Please design the seal between a robot joint's housing and its plastic cap. The housing is a round barrel, 116 mm outside and 108 inside, cut off at a slant of 22°. The cap's rim follows the same slant. It is 2.5 mm wide and flush with the barrel outside.

Standoffs inside hold the cap so that the two rims stand 2 mm apart, parallel. Three small screws pull the cap down, so the seal must not push hard. It must keep out dust and splashes to IP54 between 0 and 45 °C, stay out of sight from the side as far as possible, and survive the cap being taken off for service. 1,200 needed each year.

A round barrel cut at 22° has an elliptical rim, longer by 1 / cos 22° = 1.079 in the direction of the slant. The gasket is therefore a flat elliptical ring: 124.0 × 115.0 mm outside and 117.1 × 108.6 inside. Centred halfway between the rims, it stays 0.5 mm inside the skin and 0.3 mm clear of the bore along its sides, and overlaps the cap's rim by about 2 mm. Its edges are cut square, but the barrel's walls lean 22° to the foam, so at the two ends of the long axis these margins shift by 1 × tan 22° = 0.4 mm at the foam's faces. There it still ends 0.1 mm inside the skin, and at the low end it hangs 0.1 mm over the bore, which does no harm to the seal.

Three small screws cannot squeeze solid rubber evenly round such a long rim. Closed-cell EPDM foam, 3 mm thick and pressed to 2, closes with little force and springs back when the cap comes off.

It is cut from sheet with a steel-rule die. The shape lies flat in the sheet and needs no mould.

CAD program (FreeCAD, mm):

```python
"""Large cap gasket."""

import math
import FreeCAD as App
import Part
from FreeCAD import Vector

FOAM = 3
r, slant = 58, 22
WALL = 4
inside = r - WALL


def gasket_ellipses():
    """Half axes of the gasket's outer and inner edge."""
    return [(b / math.cos(math.radians(slant)), b) for b in (r - 0.5, inside + 0.3)]


def elliptic_plate(a, b):
    edge = Part.Ellipse(Vector(0, 0, 0), a, b).toShape()
    return Part.Face(Part.Wire([edge])).extrude(Vector(0, 0, FOAM))


outer, inner = gasket_ellipses()
result = elliptic_plate(*outer).cut(elliptic_plate(*inner))
Part.show(result)
```
